In this cylinder a rotor 13.7 mm across and 26.9 mm long turns clockwise, seen from behind, with five vanes that may stand out 1.75 mm at most; 5 bar of oiled air must give at least 0.12 N m after losses of about a quarter. The rotor should clear the bore by 0.05 mm at the seal line, at -90 degrees, and the end plates by 0.05 mm each. The cylinder slides into a 20 mm H6 housing bore, is clamped between the plates and lined up by a 1.5 mm pin reaching 3 mm into each end, 8.45 mm from the axis at -90 degrees. Air comes and goes at the rear end only, past flats on the rear plate 8.15 mm from the axis, inlet at -150 and exhaust at -30 degrees, and it is assembled front end first over the sprung vanes, 1,000 times a year.

The rotor, its 0.05 mm gap and the 1.75 mm vane reach add up to a 15.5 mm bore, set 0.85 mm off centre. With a length of 27 mm the air pushes a vane with 0.5 x 27 x 1.75 = 23.6 N at 7.7 mm, or 182 N mm. Less a quarter, that is 137.

Two flats along the outside carry the air, and leave 0.8 mm of wall. They stop 3 mm short of the front, so the full round there closes them.

Two inlet slots end 95 degrees after the seal line. Three exhaust cuts begin at 215. Vanes stand 72 degrees apart, so a chamber is shut off at 167 and never joins inlet to exhaust.

The pin holes are 1.6 mm, in the 3.1 mm thick side of the wall. At the front the bore opens to 16.1 mm, which presses the vanes in over the last 0.3 mm only. On free springs their tips stand 9.4 mm from the rotor's axis, and the edge of the mouth lies 7.2 to 8.9 mm from it, so the vanes are held down in their slots, by hand or with a split sleeve, until the bore has them.

It is turned from 31CrMoV9, milled, then nitrided and ground for the rubbing vanes.

The part in FreeCAD (millimetres):

```python
"""Cylinder."""

import FreeCAD as App
import Part
from FreeCAD import Vector

EDGE = 0.2
SLIP = 0.02
MOTOR_D, BORE_D, OFFSET, CYLINDER_L = 20, 15.5, 0.85, 27
BORE_MOUTH_D, BORE_LEAD_IN = 16.1, 0.5  # leads the vanes in
INLET_ANGLE, EXHAUST_ANGLE, CHANNEL_R, CHANNEL_Z = -150, -30, 8.15, 3  # flats that lead the air
INLET_ZS, INLET_L, EXHAUST_ZS, EXHAUST_FLOOR, PORT_W = (10, 17), 9, (6.5, 13.5, 20.5), 4.8, 2
DOWEL_R = 8.45
DOWEL_HOLE_D = 1.6
DOWEL_HOLE_L = 4
Z_AXIS = Vector(0, 0, 1)


def channels(z):
    """The section of the inlet and exhaust channels along the motor's outside."""
    section = Part.makePlane(3, 14, Vector(CHANNEL_R, -7, z))
    return [section.rotated(Vector(), Z_AXIS, angle) for angle in (INLET_ANGLE, EXHAUST_ANGLE)]


def inlet(z):
    """An inlet slot, from the axis out through its flat."""
    r, y = PORT_W / 2, (INLET_L - PORT_W) / 2
    wire = Part.Wire([
        Part.LineSegment(Vector(0, -y, z - r), Vector(0, y, z - r)).toShape(),
        Part.Arc(Vector(0, y, z - r), Vector(0, y + r, z), Vector(0, y, z + r)).toShape(),
        Part.LineSegment(Vector(0, y, z + r), Vector(0, -y, z + r)).toShape(),
        Part.Arc(Vector(0, -y, z + r), Vector(0, -y - r, z), Vector(0, -y, z - r)).toShape(),
    ])
    slot = Part.Face(wire).extrude(Vector(MOTOR_D / 2, 0, 0))
    return slot.rotated(Vector(), Z_AXIS, INLET_ANGLE)


cylinder = Part.makeCylinder((MOTOR_D - SLIP) / 2, CYLINDER_L)
cylinder = cylinder.makeChamfer(EDGE, [e for e in cylinder.Edges if isinstance(e.Curve, Part.Circle)])

lead_in = Part.makeCone(BORE_MOUTH_D / 2, BORE_D / 2, BORE_LEAD_IN, Vector(0, OFFSET, 0))
bore = Part.makeCylinder(BORE_D / 2, CYLINDER_L - BORE_LEAD_IN, Vector(0, OFFSET, BORE_LEAD_IN))
cylinder = cylinder.cut(lead_in.fuse(bore))

for section in channels(CHANNEL_Z):
    cylinder = cylinder.cut(section.extrude(Vector(0, 0, CYLINDER_L)))
for z in INLET_ZS:
    cylinder = cylinder.cut(inlet(z))
for z in EXHAUST_ZS:
    corner = Vector(EXHAUST_FLOOR, -MOTOR_D / 2, z - PORT_W / 2)
    cylinder = cylinder.cut(Part.makeBox(MOTOR_D, MOTOR_D, PORT_W, corner))
for z in (0, CYLINDER_L):
    base = Vector(0, -DOWEL_R, z - DOWEL_HOLE_L)
    cylinder = cylinder.cut(Part.makeCylinder(DOWEL_HOLE_D / 2, 2 * DOWEL_HOLE_L, base))

result = cylinder.removeSplitter()
Part.show(result)
```
